Datum: neck axis at the top of the body's deck; y runs backward, z up; mm.

- Job: the front half of a toy robot's red, helmeted head, which a child turns by hand. 100,000 a year.
- Rear half: meets it on y = 0, with a helmet of about 21 radius round z = 37.6, ears to x = ±25 and a crest to z = 66. It has sockets 4.0 across and 1.5 deep at x = 0, z = 10.4 and 47. A 2.3 tapping screw comes through each and reaches 5 past the seam.
- Deck: 3.2 thick, with a bore of 17.24 in which the neck turns; the torso below is hollow. The head must not lift out.
- Silver mask: flat back at y = -21, within x = ±17.6 and z = 6.6 to 39. Two pegs, 2.6 across and 2.1 long, at x = ±8, z = 25.
- Loads: a 1 N m twist, whose end stops belong to the rear half; falls of 0.9 m.

Everything here can face forward, so one ABS moulding from a two-plate mould does it, with a 1.3 mm skin and sides drafted 1°.

The neck is half of a 17 mm stub, which leaves 0.12 mm all round in the deck's bore. Below the deck it widens to a 22.6 mm flange. Once the deck closes round the stub, the flange can't pass the bore and the head stays in. A 29.2 mm collar hides the bore from above.

At the seam, two spigots 3.8 mm across and 1.5 long enter the rear half's sockets and line the halves up. Each stands on a boss with a pilot hole for the screw, 12 mm deep in the neck and 20 in the helmet.

The face is cut back flat to y = -21 for the mask. The skin follows it at 1.3 mm, with 2.7 mm holes for the pegs. A brow 0.6 mm proud runs along the top of the seat.

The part in FreeCAD (millimetres):

```python
"""Head front."""

import math

import FreeCAD as App
import Part
from FreeCAD import Vector

SKIN = 1.3
EDGE = 0.6  # width of a block's bevels, where it has any
DRAFT, PIN_DRAFT = 1.0, 0.6
LEAN = math.tan(math.radians(PIN_DRAFT))
AHEAD = Vector(0, -1, 0)  # the way that this half shell faces
PILOT_D = 1.8
BOSS_D = 4.6
SPIGOT_D = 3.8
SPIGOT_H = 1.5
LEAD = 0.3  # chamfer that leads one piece into another
DECK_T = 3.2
HELMET_Z, CHEEKS_Z = 37.6, 26.5
HELMET = [(21.6, -4), (20.8, 14), (18, 25), (10, 32), (0, 32.8)]
CHEEKS = [(19.6, -4), (18.6, 10), (15.5, 19), (8, 23), (0, 23.5)]
SKULL_ROUNDS = (26, 13, 14)
NECK_R, COLLAR_R, COLLAR_H = 12.6, 14.6, 5.5
NECK_STUB_R, NECK_FLANGE_R, NECK_FLANGE_T = 8.5, 11.3, 2.5
CREST = [(0, 63.8), (-14, 62.2), (-25, 56), (-32, 47), (-35, 37.5)]  # (y, z)
COMB = [(0, 66.4), (-14, 65.4), (-27.5, 61.8)]
CREST_X, COMB_X = 9.3, 5.6
EAR = [(25.3, 0, 35.5), (25, 0, 22), (14, 0, 36.5), (14, 0, 17)]
HEAD_BLOCKS = {
    "ear": EAR + [(23, -7, 34), (22.8, -7, 21.5), (15, -8, 33)],
    "cheek": [(22.3, -10, 32.6), (20.3, -20.6, 30.6), (20, -19.5, 20), (22, -10, 20.3), (12, -20.6, 30), (12, -20, 20)],
}
JAW = [(16, -22, 22), (9, -22, 12.8), (5.3, -22, 7.2), (11, -8, 7), (15, -3, 14), (16, -22, 30)]
CROWN_RIB, CROWN_STEPS = [(7, 59.3), (12.5, 56.8), (16, 53.6), (13, 51), (7, 55)], [(-3.5, 0), (-7, 0.5), (-10.5, 1)]  # (x, z); (y, drop)
HEAD_SCREWS = [((0, 0, 47), 20), ((0, 0, 10.4), 12)]
MASK_Y = -21  # the seat of the mask
MASK_SEAT = [(0, 35.4), (6, 37.6), (15, 39), (22, 35.5), (22, 6.3), (0, 6.3)]  # the face is set back under the brow
BROW_H, BROW_PROUD = 2, 0.6
MASK_PEG, PEG_D = (8, 25), 2.6


def both(points):
    """Points of the left side, with their twins on the right."""
    return list(points) + [(-p[0], *p[1:]) for p in points if p[0]]


def symmetric(half):
    """A closed outline from its half at +x."""
    return list(half) + [(-x, v) for x, v in reversed(half) if x]


def polygon(points):
    """A closed wire through the points."""
    return Part.makePolygon(points + points[:1])


def hull_planes(points):
    """Planes (normal, distance) of the convex hull of some points."""
    planes = []
    for i, a in enumerate(points):
        for j, b in enumerate(points[:i]):
            for c in points[:j]:
                across = (b - a).cross(c - a)
                if across.Length < 1e-6:
                    continue
                across.normalize()
                for n in (across, across * -1):
                    outermost = all(n.dot(p - a) < 1e-7 for p in points)
                    if outermost and all((n - m).Length > 1e-6 for m, _ in planes):
                        planes.append((n, n.dot(a)))
    return planes


def trimmed(planes):
    """The corners of each plane, as the others trim it."""
    out = []
    for normal, distance in planes:
        x_dir = normal.cross(Vector(0.3, 0.5, 0.8)).normalize()
        y_dir = normal.cross(x_dir)
        ring = [normal * distance + x_dir * u + y_dir * v for u in (-500, 500) for v in (u, -u)]
        for n, d in planes:
            if n is not normal:
                ends, ring = [(p, n.dot(p) - d) for p in ring], []
                for (p, s), (q, t) in zip(ends, ends[1:] + ends[:1]):
                    if s <= 0:
                        ring.append(p)
                    if s * t < 0:
                        ring.append(p + (q - p) * (s / (s - t)))
        out.append([p for p, q in zip(ring, ring[1:] + ring[:1]) if (p - q).Length > 1e-6])
    return out


def area(ring):
    """The area of a flat polygon."""
    total = Vector()
    for p, q in zip(ring, ring[1:]):
        total = total + (p - ring[0]).cross(q - ring[0])
    return total.Length / 2


def facets(corners, pull, root):
    """Planes (normal, distance) of a block whose facets join the corners, and whose sides run back with draft to its root."""
    rise = math.sin(math.radians(DRAFT))
    middle = sum(corners, Vector()) * (1 / len(corners))
    hull = hull_planes(corners + [middle + pull * (root - 5 - middle.dot(pull))])
    seen = [(n, ring) for (n, _), ring in zip(hull, trimmed(hull)) if n.dot(pull) > 0.6 * rise]
    seen.sort(key=lambda face: -area(face[1]))
    normals = [n for n, _ in seen]
    edges = [(p, q) for _, ring in seen for p, q in zip(ring, ring[1:] + ring[:1])]
    rim = [(p, q) for p, q in edges if sum((p + q - r - s).Length < 1e-5 for r, s in edges) == 1]
    for p, q in sorted(rim, key=lambda e: -(e[1] - e[0]).Length):
        along = (q - p).normalize()
        across = pull - along * along.dot(pull)
        if across.Length > 4 * rise:
            lean, out = rise / across.Length, along.cross(pull).normalize()
            out = out * math.copysign(1, out.dot(p - middle))
            normals.append(across.normalize() * lean + out * math.sqrt(1 - lean * lean))
    kept = []
    for n in normals:
        twin = Vector(-n.x, n.y, n.z)
        if all(n.getAngle(k) > math.radians(5) or (k - twin).Length < 1e-6 < (k - n).Length for k in kept):
            kept.append(n)
    return [(n, max(n.dot(c) for c in corners)) for n in kept]


def block(corners, pull, root, wall=0, edge=EDGE):
    """A faceted block with bevelled edges, drawn along pull from the level root; with wall, the room inside it."""
    corners = [Vector(*c) for c in corners]
    planes = [(n, d - wall) for n, d in facets(corners, pull, root)] + [(pull * -1, -root)]
    if edge and not wall:
        sides = list(zip(planes[:-1], trimmed(planes)))
        for i, ((n, _), one) in enumerate(sides):
            for (m, _), other in sides[i + 1:]:
                shared = [p for p in one if any((p - q).Length < 1e-5 for q in other)]
                angle = math.degrees(n.getAngle(m))
                if len(shared) == 2 and angle > 24 and (shared[0] - shared[1]).Length > 2 * edge:
                    bevel = (n + m).normalize()
                    planes.append((bevel, bevel.dot(shared[0]) - edge / 2 * math.tan(math.radians(min(angle, 100) / 2))))
    solid = Part.Solid(Part.Shell([Part.Face(polygon(ring)) for ring in trimmed(planes) if len(ring) > 2]))
    if solid.Volume < 0:
        solid.reverse()
    return solid


def winding(points):
    """1 for a polygon that runs anticlockwise, else -1."""
    return int(math.copysign(1, sum(p[0] * q[1] - p[1] * q[0] for p, q in zip(points, points[1:] + points[:1]))))


def inset(points, by):
    """A polygon with every side moved inward."""
    turn, out = winding(points), []
    for a, b, c in zip(points[-1:] + points[:-1], points, points[1:] + points[:1]):
        n, m = (Vector(p[1] - q[1], q[0] - p[0], 0).normalize() * turn for p, q in ((a, b), (b, c)))
        corner = Vector(b[0], b[1], 0) + (n + m) * (by / (1 + n.dot(m)))
        out.append((corner.x, corner.y))
    return out


def prism(points, y, depth, taper=DRAFT):
    """A polygon of (x, z) drawn forward from y, with draft."""
    tip = inset(points, depth * math.tan(math.radians(taper)))
    wires = [polygon([Vector(x, level, z) for x, z in ring]) for ring, level in ((points, y), (tip, y - depth))]
    return Part.makeLoft(wires, True, True)


def turned(profile, at=Vector(0, 0, 0), axis=Vector(0, 0, 1), start=None):
    """A profile of (radius, height), or (radius, height, rounding), turned about an axis, starting toward start."""
    if start is None:
        start = axis.cross(Vector(0.3, 0.5, 0.8)).normalize()
    corners = [at + start * p[0] + axis * p[1] for p in profile]
    stops = []
    for point, a, b, c in zip(profile, corners[-1:] + corners[:-1], corners, corners[1:] + corners[:1]):
        if len(point) == 3:
            radius = point[2]
            u, v = (a - b).normalize(), (c - b).normalize()
            half = u.getAngle(v) / 2
            reach = radius / math.tan(half)
            middle = b + (u + v).normalize() * (radius / math.sin(half) - radius)
            stops.append([b + u * reach, middle, b + v * reach])
        else:
            stops.append([b])
    edges = []
    for stop, following in zip(stops, stops[1:] + stops[:1]):
        if len(stop) == 3:
            edges.append(Part.Arc(*stop).toShape())
        edges.append(Part.LineSegment(stop[-1], following[0]).toShape())
    return Part.Face(Part.Wire(edges)).revolve(at, axis, 360)


def pair(*shapes):
    """Shapes of the left side, and their mirror images."""
    return [s for shape in shapes for s in (shape, shape.mirror(Vector(0, 0, 0), Vector(1, 0, 0)))]


def boss(at, axis):
    """A round post that widens along the axis."""
    return Part.makeCone(BOSS_D / 2, BOSS_D / 2 + 45 * LEAN, 45, at, axis)


def spigot(at, axis):
    r = SPIGOT_D / 2
    return turned([(0, -SPIGOT_H), (r - LEAD, -SPIGOT_H), (r, LEAD - SPIGOT_H), (r, 0.5), (0, 0.5)], at, axis)


def pilot(at, axis, depth):
    """The hole for a tapping screw that goes in along the axis, with a lead-in."""
    r = PILOT_D / 2 + 0.04
    return turned([(0, -0.2), (r + 0.35, -0.2), (r, 0.3), (r - depth * LEAN, depth), (0, depth)], at, axis)


def skull(wall=0):
    """Helmet and cheeks."""
    domes = []
    for z, line, start in ((HELMET_Z, HELMET, Vector(0, 0, -1)), (CHEEKS_Z, CHEEKS, Vector(0, 0, 1))):
        side = inset([(-r, h) for r, h in reversed(line[:-1])] + line[:-1], wall)[len(line) - 1:]
        profile = [(0, -4 - wall), (side[0][0], -4 - wall)]
        profile += [(r, h, radius - wall) for (r, h), radius in zip(side[1:], SKULL_ROUNDS)]
        profile.append((0, line[-1][1] - wall))
        domes.append(turned(profile, Vector(0, 0, z), AHEAD, start))
    return domes


def ridge(line, half, nose, wall=0):
    """A crest along the top of the helmet: its side line drawn across, narrowing toward its end."""
    (y_end, z_end), rear, foot = line[-1], 1 + wall, 34 + wall
    top = [(rear, line[0][1] - wall + 0.03)] + [(y - wall * y / abs(y_end), z - wall * (z - 34) / 29) for y, z in line[1:]]
    heel = [(top[-1][0] - 0.4, min(top[-1][1] - 1, 54 if z_end > 60 else 40)), (top[-1][0] + 9, foot + 0.5)]
    curve = Part.BSplineCurve()
    curve.interpolate([Vector(0, y, z) for y, z in top])
    rest = Part.makePolygon([Vector(0, y, z) for y, z in [top[-1], *heel, (rear, foot), top[0]]])
    side = Part.Face(Part.Wire([curve.toShape()] + rest.Edges))
    body = side.extrude(Vector(half + 1, 0, 0)).fuse(side.extrude(Vector(-half - 1, 0, 0)))
    plan = [(half - wall, rear + 1), (half - wall - 0.9, y_end * 0.6), (nose - wall, y_end - 2)]
    return body.common(Part.Face(polygon([Vector(x, y, 30) for x, y in symmetric(plan)])).extrude(Vector(0, 0, 45)))


def neck(wall=0):
    """Neck, collar, and the flanged stub that the body halves trap."""
    under = -DECK_T - 0.4
    foot = under - NECK_FLANGE_T
    profile = [(0, foot - 0.2), (NECK_FLANGE_R, foot + 0.1), (NECK_FLANGE_R, under - 0.1), (NECK_STUB_R, under), (NECK_STUB_R, 0.1), (COLLAR_R, 0.4),
               (COLLAR_R, COLLAR_H - 1), (NECK_R, COLLAR_H), (NECK_R, 15), (0, 15.5)]
    if wall:
        profile = [(0, foot - 0.4), (NECK_STUB_R - wall, foot - 0.2), (NECK_STUB_R - wall, 0.3 + wall), (NECK_R - wall, 0.6 + wall), (NECK_R - wall, 15), (0, 15.5)]
    return turned(profile, start=Vector(0, 1, 0))


def mask_outline(wall, y):
    """The outline of the mask's seat, drawn forward from y."""
    return prism(inset(symmetric(MASK_SEAT), wall), y, 20, -DRAFT)


def brow():
    """A ridge on the helmet, along the top of the mask's seat."""
    line = [(1, MASK_SEAT[0][1] + 0.4), *MASK_SEAT[1:3], (MASK_SEAT[3][0] + 1, MASK_SEAT[3][1] - 0.5)]
    band = [(x, z + BROW_H) for x, z in line] + [(x, z - 0.5) for x, z in reversed(line)]
    return skull(-BROW_PROUD)[0].common(prism(band, 2, 40, 0.5))


def head_form(wall=0):
    """The front half of the head as a solid; with wall, the room in it."""
    root = -3 - wall
    left = [block(corners, AHEAD, root, wall) for corners in HEAD_BLOCKS.values()]
    middle = [ridge(CREST, CREST_X, 1.8, wall), block(both(JAW), AHEAD, root, wall), ridge(COMB, COMB_X, 4.3, wall)]
    if not wall:
        left += [block([(x, y, z - drop) for x, z in CROWN_RIB], AHEAD, root, edge=0) for y, drop in CROWN_STEPS]
        left.append(brow())
    shapes = [*skull(wall), neck(wall), *middle, *pair(*left)]
    form = shapes[0].multiFuse(shapes[1:])
    return form.cut(mask_outline(-0.15 - wall, MASK_Y + wall))


def peg_holes():
    return [Part.makeCylinder((PEG_D + 0.1) / 2, SKIN + 2, Vector(x, MASK_Y - 1, z), Vector(0, 1, 0)) for x, z in both([MASK_PEG])]


back = Vector(0, SPIGOT_H, 0)
room = head_form(SKIN).cut([boss(Vector(*at) + back, AHEAD) for at, _ in HEAD_SCREWS])
head = head_form().cut([room, Part.makeBox(80, 20, 100, Vector(-40, 0, -20))])
head = head.multiFuse([spigot(Vector(*at), AHEAD) for at, _ in HEAD_SCREWS])
head = head.cut(peg_holes() + [pilot(Vector(*at) + back, AHEAD, depth) for at, depth in HEAD_SCREWS])

result = head.removeSplitter()
Part.show(result)
```
